A shallow zinc box on the side of a vacuum pump holds the drive's circuit board. This part closes it and keeps the board down. Datum: plane of the box's rim, with x and y from the box's plug axis, in mm.
- Rim: 74 x 41, corner radius 4, centre (23, -6.5), with an outer bead 0.5 wide.
- Board: upper face 4.4 below the rim.
- Fixing points: (50.75, 7) and (-7, -20), where M3 threads lie under holes in the board.
- A wave washer, 0.5 thick, lies on the board at each point and must stay sprung.
- Parts and wires reach 5.6 above the rim.
- Electrical shielding; no screw head may stand proud.
- Opened rarely; 3,000 a year.

One pair of screws can do both jobs. Two pillars reach 3.7 mm below the rim, to 0.7 mm above the board. The lid shuts on the rim, and the wave washers in that gap press the board down, so casting tolerances never bend it.

The lid is a zinc die casting like the box it shields, 8 mm deep with 2 mm walls, which leaves 6 mm over the rim for parts and wires. Its rim repeats the box's bead, so the joint looks even.

Everything is shaped to leave the tool directly. The walls and pillars taper by 1.5 degrees, and the 3.4 mm screw holes widen towards the open side. The countersinks are cast in too, so the lid needs no machining, only tumbling. The pillars are 6.5 mm thick at the roof and about 6 mm at the end, still enough for a washer to bear on.

The part in CadQuery (millimetres):

```python
"""Drive lid."""

import cadquery as cq

M3_CLEAR = 3.4
M3_SINK = 6.72
MODULE_L = 74
MODULE_W = 41
MODULE_MID = (23, -6.5)
MODULE_CORNER = 4
HOUSING_H, LID_H, CAST_WALL, DRAFT, BEAD_W, BEAD_H = 11, 8, 2, 1.5, 0.5, 1
PILLARS = [(50.75, 7), (-7, -20)]
PILLAR_D = 6.5
BOARD_T = 1.6
BOARD_Z = 5
WASHER_ROOM = 0.7  # the lid shuts on the rim, and wave washers under its pillars hold the board down


def module_block(height, inset=0):
    """A drafted block on the rim plane, with the module's rounded outline."""
    outline = (
        cq.Sketch()
        .rect(MODULE_L - 2 * inset, MODULE_W - 2 * inset)
        .vertices()
        .fillet(MODULE_CORNER - inset)
    )
    return (
        cq.Workplane("XY", origin=(*MODULE_MID, 0))
        .placeSketch(outline)
        .extrude(height, taper=DRAFT)
    )


def module_tub(depth, inset=0):
    """The drafted outside of a module shell over its rim, or with an inset its hollow."""
    return module_block(depth - inset, inset).faces(">Z").edges().fillet(0.5 if inset else 1)


def module_shell(depth):
    return (
        module_tub(depth)
        .union(module_block(BEAD_H, -BEAD_W))
        .cut(module_tub(depth, CAST_WALL))
    )


pillar_end = BOARD_Z + BOARD_T + WASHER_ROOM - HOUSING_H
pillars = (
    cq.Workplane("XY", origin=(0, 0, LID_H - CAST_WALL))
    .pushPoints(PILLARS)
    .circle(PILLAR_D / 2)
    .extrude(pillar_end - LID_H + CAST_WALL, taper=DRAFT)
)
lid_top = cq.Workplane("XY", origin=(0, 0, LID_H))
bores = (
    lid_top.pushPoints(PILLARS)
    .circle(M3_CLEAR / 2)
    .extrude(pillar_end - LID_H, taper=-1)
)
lid = (
    module_shell(LID_H)
    .union(pillars)
    .cut(bores)
    .copyWorkplane(cq.Workplane("XY", origin=(0, 0, LID_H)))
    .pushPoints(PILLARS)
    .cskHole(M3_CLEAR, M3_SINK, 90)
)

result = lid
```
